Could you do the last stretch of a drone's left wing, from x = 872 mm to the tip at 1,250? Here x counts outboard from the centre plane, y aft from the root's leading edge, z up from the ground.

The section is cambered 2%, with its chord line at z = 347. At x = 872 it starts at y = 16.6, with chord 202 and thickness 26.5; at 1,190 at y = 24, with 165 and 20.5. A 16 mm spar at y = 72, z = 352 ends at x = 1,120. A 6 mm rib joins this panel to the next, half in each.

The aileron reaches out to x = 1,150 and swings 20 degrees each way. Its hinge line lies halfway up the section and runs from y = 168 at x = 872 to y = 150 at x = 1,150, and its round nose has a radius of 7.4 mm there, falling to 6.0. The hinge is a 2 mm wire, which must come out for repair. Length is limited to 380 mm, and we need 60 a year.

At 378 mm long this just fits the machine, standing on end. I sinter it in PA12 with a 0.9 mm skin, since the spar carries the bending. Webs at x = 950, 1,030 and 1,105 hold the skin's shape and sit on the spar. Beyond 1,190 the section shrinks to a rounded tip, with no separate cap to glue on.

A cove follows the aileron's nose with 0.7 mm of gap. It is lined with skin, so the wing stays closed.

The wire is the only thing that holds the aileron, and over this length it would bow. So a knuckle, 3 mm wide, reaches out of the cove at x = 950 and supports it on the way. Outboard of the aileron a 5 mm boss carries the bore on through the tip. The wire slides in from outside and can be drawn out again. It is loose in its bore and ends some 13 mm short of the bore's mouth, while its inner end sits only 9 mm deep in the next panel. So silicone must fill the bore from the wire's end to the mouth, or the wire could creep out and free the aileron. To draw the wire, pick the silicone out and tap the wire out with the tip held down. The bore is drawn at 2.2 mm, but sintered holes this small can come out 0.3 mm tight, and the boss holds caked powder over some 80 mm. So clear boss and knuckle with a long 2.2 mm drill before the wire goes in.

The model, in CadQuery:

```python
"""Left tip panel. It is drawn for the right wing, with x outboard, and then mirrored, so the finished piece lies at negative x."""

import math
import cadquery as cq

BOND = 0.1  # glue line round tubes, frames and ribs
SPAN = 2500
CHORD_Z = 347
WING_ROOT, WING_TIP = (165, 0, 285, 40), (1190, 24, 165, 20.5)
WING_END = SPAN / 2
CAMBER, TRAILING_EDGE, TIP_POINT = 0.02, 1.2, 0.3
SKIN, ROOM_BACK = 0.9, 0.88
PANEL_JOINTS = (494, 872)
WEBS = (950, 1030, 1105)
SPAR_Y, SPAR_Z, TWIST_Y = 72, 352, 190
SOCKET_D = 28
SPAR_D = 16
FLAP, KNUCKLE_X = (780, 1150), 950
AILERON_HINGE = 0.75
HINGE_D = 2
HINGE_GAP = 0.7
COVE_LIP = 0.75
KNUCKLE = (3, 5)


def foil_point(u, side, chord, thick):
    """Height of a NACA four-digit section's upper (1) or lower (-1) face at the share u of its chord."""
    half = 5 * thick * (0.2969 * math.sqrt(u) - 0.126 * u - 0.3516 * u ** 2 + 0.2843 * u ** 3 - 0.1036 * u ** 4)
    line = CAMBER * chord * (1 - ((u - 0.4) / (0.4 if u < 0.4 else 0.6)) ** 2)
    return line + side * (half + u * TRAILING_EDGE / 2)


def foil(x, lead, chord, thick, z, wall=0.0):
    """A wing section across X; with wall, the room inside it, which ends at the share ROOM_BACK of the chord."""
    back = ROOM_BACK if wall else 1

    def spot(s):
        u = back * (1 - math.cos(s * math.pi / 28))
        return cq.Vector(0, u * chord, foil_point(min(u, 1), -1 if s < 0 else 1, chord, thick))

    points = []
    for k in range(-14, 15):
        along = (spot(min(k + 0.01, 14)) - spot(max(k - 0.01, -14))).normalized()
        p = spot(k) + cq.Vector(0, along.z, -along.y) * wall
        points.append(cq.Vector(x, lead + p.y, z + p.z))
    return cq.Wire.assembleEdges([
        cq.Edge.makeSpline(points, parameters=[float(i) for i in range(29)]),
        cq.Edge.makeLine(points[-1], points[0]),
    ])


def tapered(x):
    """The row (x, leading edge, chord, thickness) at x, on the straight taper from root to tip."""
    share = (x - WING_ROOT[0]) / (WING_TIP[0] - WING_ROOT[0])
    return tuple(a + (b - a) * share for a, b in zip(WING_ROOT, WING_TIP))


def aerofoil(x0, wall=0.0):
    """The tapered wing from x0 outboard, rounded off between its tip row and its end; with wall, the room inside it."""
    straight = cq.Solid.makeLoft([foil(*tapered(x), CHORD_Z, wall) for x in (x0, WING_TIP[0])], True)
    wires = []
    for angle in (0, 14, 28, 42) if wall else (0, 14, 28, 42, 56, 68, 80):
        x, lead, chord, thick = tapered(
            WING_TIP[0] + (WING_END - WING_TIP[0]) * math.sin(math.radians(angle)) / math.sin(math.radians(80))
        )
        f = math.cos(math.radians(angle))
        wires.append(foil(x, lead + chord * TIP_POINT * (1 - f), chord * f, thick * f, CHORD_Z + CAMBER * chord * (1 - f), wall))
    return cq.Workplane(obj=straight.fuse(cq.Solid.makeLoft(wires)))


def hinge_at(x):
    """The hinge's centre at x, and the radius of the control surface's nose there."""
    _, lead, chord, thick = tapered(x)
    top, bottom = (foil_point(AILERON_HINGE, side, chord, thick) for side in (1, -1))
    return cq.Vector(x, lead + AILERON_HINGE * chord, CHORD_Z + (top + bottom) / 2), (top - bottom) / 2


def along_hinge(d, x0, x1):
    a, b = hinge_at(x0)[0], hinge_at(x1)[0]
    return cq.Solid.makeCylinder(d / 2, (b - a).Length, a, b - a)


def cove(grow=0.0):
    """The room that the control surface swings in."""
    wires = []
    for x in (FLAP[0] - HINGE_GAP - grow, FLAP[1] + HINGE_GAP + grow):
        centre, r = hinge_at(x)
        big, lip = r + HINGE_GAP + grow, COVE_LIP * r + grow
        high = math.sqrt(big ** 2 - lip ** 2)
        corners = [
            centre + cq.Vector(0, y, z)
            for y, z in ((-lip, high), (-lip, 30), (90, 30), (90, -30), (-lip, -30), (-lip, -high))
        ]
        edges = [cq.Edge.makeLine(a, b) for a, b in zip(corners, corners[1:])]
        edges.append(cq.Edge.makeThreePointArc(corners[-1], centre - cq.Vector(0, big, 0), corners[0]))
        wires.append(cq.Wire.assembleEdges(edges))
    return cq.Solid.makeLoft(wires, True)


def knuckle():
    centre, nose = hinge_at(KNUCKLE_X)
    along = hinge_at(KNUCKLE_X + 1)[0] - centre
    reach, r = nose + HINGE_GAP + SKIN / 2, KNUCKLE[1] / 2
    return (
        cq.Workplane(cq.Plane(centre, cq.Vector(0, 1, 0), along))
        .workplane(offset=-KNUCKLE[0] / 2)
        .moveTo(-reach, -r)
        .lineTo(0, -r)
        .threePointArc((r, 0), (0, r))
        .lineTo(-reach, r)
        .close()
        .extrude(KNUCKLE[0])
    )


def web(x):
    """A web at x, with the cable way, the spar's seat and the slot that lightens it."""
    _, lead, chord, thick = tapered(x)
    first, last = SPAR_Y + SOCKET_D / 2 + 8, min(lead + 0.66 * chord, TWIST_Y - 14)
    return (
        cq.Workplane("YZ", origin=(x, 0, 0))
        .moveTo(150, 350)
        .rect(400, 100)
        .moveTo(lead + 0.125 * chord, CHORD_Z + 0.6 * CAMBER * chord)
        .circle(0.22 * thick)
        .moveTo(SPAR_Y, SPAR_Z)
        .circle(SPAR_D / 2 + BOND)
        .moveTo((first + last) / 2, CHORD_Z + 0.9 * CAMBER * chord)
        .slot2D(last - first, 0.42 * thick)
        .extrude(SKIN)
    )


def wing_panel(x0, keep):
    """Skin and webs from x0 to the tip; keep: what else stays solid inside."""
    room = aerofoil(x0 - 1, SKIN)
    for solid in [*(web(x) for x in WEBS), *keep]:
        room = room.cut(solid, clean=False)
    return aerofoil(x0).cut(room, clean=False)


def make_right_tip_panel():
    hinge_boss = along_hinge(5, FLAP[1], WING_END)
    hinge_bore = along_hinge(HINGE_D + 2 * BOND, FLAP[0], WING_END + 5)
    return (
        wing_panel(PANEL_JOINTS[1], [cove(SKIN), hinge_boss])
        .cut(cove(), clean=False)
        .union(knuckle(), clean=False)
        .cut(hinge_bore, clean=False)
    )


result = make_right_tip_panel().mirror("YZ")
```
